Welders change torches often, and the new one has to sit on the same axis and at the same depth as the old one; its turn about that axis is set with a gauge. This part holds the torch on a robot: it grips a cylindrical length of 36 mm diameter and 24 mm, which ends at a 50 mm shoulder behind and a 31 mm neck in front. The torch goes in from behind.

It is fastened to a flat link whose face lies 6 mm beside the torch's axis. The link brings an M8 countersunk screw 48 mm from that axis and a 6 mm dowel at 62 mm, and its own edge is 36 mm away. The cable may pull with 60 N, 150 mm behind the grip, and twist the torch with 5 N m. One hex key should release it. Spatter and heat are near; 1,000 a year.

A split ring with one pinch screw grips all round and opens with one key. I mill it from a block of 6061-T6 and slit it with a saw. The volume doesn't pay for a die, and the bore has to be true anyway.

The ring is 24 mm long, the full length of the grip, so the torch's shoulder meets its rear face and sets the depth. The bore has a 0.5 mm chamfer at both ends. The torch comes in at the rear (-Z in the program), and with a lead-in at the front alone it would have to pass a sharp edge there. It is 64 mm outside, with a 2 mm slit. The M6 screw stands 24 mm from the axis, which leaves 2.7 mm of metal between its hole and the bore. With 5 kN it gives at least 2 × 0.12 × 5,000 × 0.018 = 22 N m of grip, against 5.

A tab 12 mm thick reaches out to 69 mm for the screw and the dowel, which together fix the angle. The cable's 9 N m twists it with about 11 MPa, and 4.5 mm radii lead it into the ring.

CAD program (FreeCAD, mm):

```python
"""Torch clamp."""

import math
import FreeCAD as App
import Part
from FreeCAD import Vector

LEAD = 0.5  # lead-in of seats, spigots and shaft ends
TONGUE_HALF = 6
CLAMP_D, CLAMP_BORE, CLAMP_LONG, CLAMP_SLIT, CLAMP_TAB, PINCH_OUT = 64, 36, 24, 2, 69, 24
TAB_CORNER, TAB_ROOT = 2, 4.5  # radii at the tab's end and where it meets the drum
BACK = Vector(0, 1, 0)


def clamp_outline():
    """A flat face that looks up, with its corners rounded."""
    r = CLAMP_D / 2
    root_y = TONGUE_HALF + TAB_ROOT
    root_x = -math.sqrt((r + TAB_ROOT) ** 2 - root_y ** 2)
    turn = (math.pi / 2 + math.atan2(root_y, -root_x)) / 2
    near = r / (r + TAB_ROOT)
    corner_x, corner_y = -CLAMP_TAB + TAB_CORNER, TONGUE_HALF - TAB_CORNER
    bulge = TAB_CORNER * math.sqrt(0.5)

    # one side of the tab, from its end to the drum
    side = [
        Vector(-CLAMP_TAB, -corner_y, 0),
        Vector(corner_x - bulge, -corner_y - bulge, 0),
        Vector(corner_x, -TONGUE_HALF, 0),
        Vector(root_x, -TONGUE_HALF, 0),
        Vector(root_x + TAB_ROOT * math.cos(turn), -root_y + TAB_ROOT * math.sin(turn), 0),
        Vector(root_x * near, -root_y * near, 0),
    ]
    other = [Vector(p.x, -p.y, 0) for p in side]
    curves = [
        Part.Arc(side[0], side[1], side[2]),
        Part.LineSegment(side[2], side[3]),
        Part.Arc(side[3], side[4], side[5]),
        Part.Arc(side[5], Vector(r, 0, 0), other[5]),
        Part.Arc(other[5], other[4], other[3]),
        Part.LineSegment(other[3], other[2]),
        Part.Arc(other[2], other[1], other[0]),
        Part.LineSegment(other[0], side[0]),
    ]
    return Part.Face(Part.Wire([c.toShape() for c in curves]))


clamp = clamp_outline()
clamp.translate(Vector(0, 0, -CLAMP_LONG / 2))
clamp = clamp.extrude(Vector(0, 0, CLAMP_LONG))

# torch seat
bore = CLAMP_BORE / 2
clamp = clamp.cut(Part.makeCylinder(bore, CLAMP_LONG + 2, Vector(0, 0, -CLAMP_LONG / 2 - 1)))
clamp = clamp.cut(Part.makeCone(bore, bore + 2 * LEAD, 2 * LEAD, Vector(0, 0, CLAMP_LONG / 2 - LEAD)))

# torch's lead-in
clamp = clamp.cut(Part.makeCone(bore + 2 * LEAD, bore, 2 * LEAD, Vector(0, 0, -CLAMP_LONG / 2 - LEAD)))  # the torch comes in from behind

# torch link and dowel
for x, d in [(-48, 8), (-62, 6)]:
    clamp = clamp.cut(Part.makeCylinder(d / 2, 2 * TONGUE_HALF + 2, Vector(x, -TONGUE_HALF - 1, 0), BACK))

# pinch screw's seat
seat = Part.makeBox(22, 20, 11, Vector(PINCH_OUT + 5.5 - 11, -7 - 20, -5.5))
seat = seat.makeFillet(5, [e for e in seat.Edges if e.BoundBox.YLength > 1])
clamp = clamp.cut(seat)

# pinch screw
clamp = clamp.cut(Part.makeCylinder(6.6 / 2, 6.4, Vector(PINCH_OUT, -7.2, 0), BACK))
pitch, drill, depth = 1, 5, 9.5
deep = depth + 2 * pitch
face_y = CLAMP_SLIT / 2
clamp = clamp.cut(Part.makeCylinder(6 / 2, depth + 0.2, Vector(PINCH_OUT, face_y - 0.2, 0), BACK))
clamp = clamp.cut(Part.makeCylinder(drill / 2, deep, Vector(PINCH_OUT, face_y, 0), BACK))
clamp = clamp.cut(Part.makeCone(drill / 2, 0, 0.18 * drill, Vector(PINCH_OUT, face_y + deep, 0), BACK))

# slit
clamp = clamp.cut(Part.makeBox(CLAMP_D, CLAMP_SLIT, 2 * CLAMP_LONG, Vector(0, -CLAMP_SLIT / 2, -CLAMP_LONG)))

result = clamp.removeSplitter()
Part.show(result)
```
